- Carries one power unit in a rack; three such shelves lie above each other in each machine.
- The rack's side walls are 400 deep and 240 apart inside. The shelf is to be spot-welded between them.
- The shelves' tops are 142 apart.
- Units: up to 220 wide, 380 deep, 125 high and 8 kg. Each has a fixing bar ahead of the foot of its face, with two M4 threads 180 apart, open downward. They lie 5 behind the walls' front edge.
- A unit must come out forward while the others stay in. Its screws are undone from the front of the rack, from below.
- Indoors, at rest.
- 30 machines a year, so 90 shelves.

Eight kilograms are little for a sheet that is held along both sides. Even if it only lay on the walls, 2 mm of DC01 would see 78 N x 240 / 8 / (400 x 2² / 6) = 9 MPa and sag about 0.25. So the shelf is a plain laser-cut sheet, 240 x 400, with two folds.

The folds run along the sides and stand 20 high overall. Their flat 16 gives the spot welds a face on each wall.

The front edge stays unfolded. A fold of 20 there would leave 142 - 20 = 122 above the shelf below, and a unit 125 high could no longer be drawn out.

Two 4.5 holes, 180 apart, lie 5 behind the front edge. That is ahead of the units' faces, so a key can stand upright in front of the unit below and reach the screws.

The model, in FreeCAD:

```python
"""Rack shelf, drawn upside down: its top lies on z = 0, and in the rack its folds hang down. Its front edge is toward -y."""

import FreeCAD as App
import Part
from FreeCAD import Vector

UP = Vector(0, 0, 1)
SIDES = (-1, 1)
CLEAR = {3: 3.4, 4: 4.5, 5: 5.5, 6: 6.6, 8: 9}
RACK_W = 240
RACK_D = 400
RACK_T = 2
UNIT_HOLES = 180
SUPPLY_D = 380
UNIT_BAR = 10


def holes(d, z0, z1, points=((0, 0),)):
    return [Part.makeCylinder(d / 2, z1 - z0, Vector(x, y, z0)) for x, y in points]


def fold(start, outward, length, t, leg):
    """A flange bent up, with an inside radius of t, from the edge at start of a sheet that lies on z = 0."""
    out, root = Vector(*outward), Vector(*start, 0)
    along = out.cross(UP)
    bend = root + Vector(0, 0, 2 * t)
    a = root - along * (length / 2)
    b = root + along * (length / 2)
    rise = Vector(0, 0, t)
    edge = Part.Face(Part.makePolygon([a, b, b + rise, a + rise, a]))
    corner = edge.revolve(bend, along, 90)
    flange = edge.rotated(bend, along, 90).extrude(Vector(0, 0, leg))
    return corner.fuse(flange)


def bar_screws(apart, depth, x=0):
    """They stand ahead of all the units' faces, so that each unit is undone from below and drawn out forward."""
    return [(x + s * apart / 2, -(depth + UNIT_BAR) / 2) for s in SIDES]


UNIT_SCREWS = bar_screws(UNIT_HOLES, SUPPLY_D)
depth = RACK_D
screws = UNIT_SCREWS

t = RACK_T
width = RACK_W - 4 * t
sheet = Part.makeBox(width, depth, t, Vector(-width / 2, -depth / 2, 0))
sheet = sheet.multiFuse([fold((s * (RACK_W / 2 - 2 * t), 0), (s, 0, 0), depth, t, 16) for s in SIDES])
sheet = sheet.removeSplitter()
sheet = sheet.cut(holes(CLEAR[4], 0, t, screws))

result = sheet
Part.show(result)
```
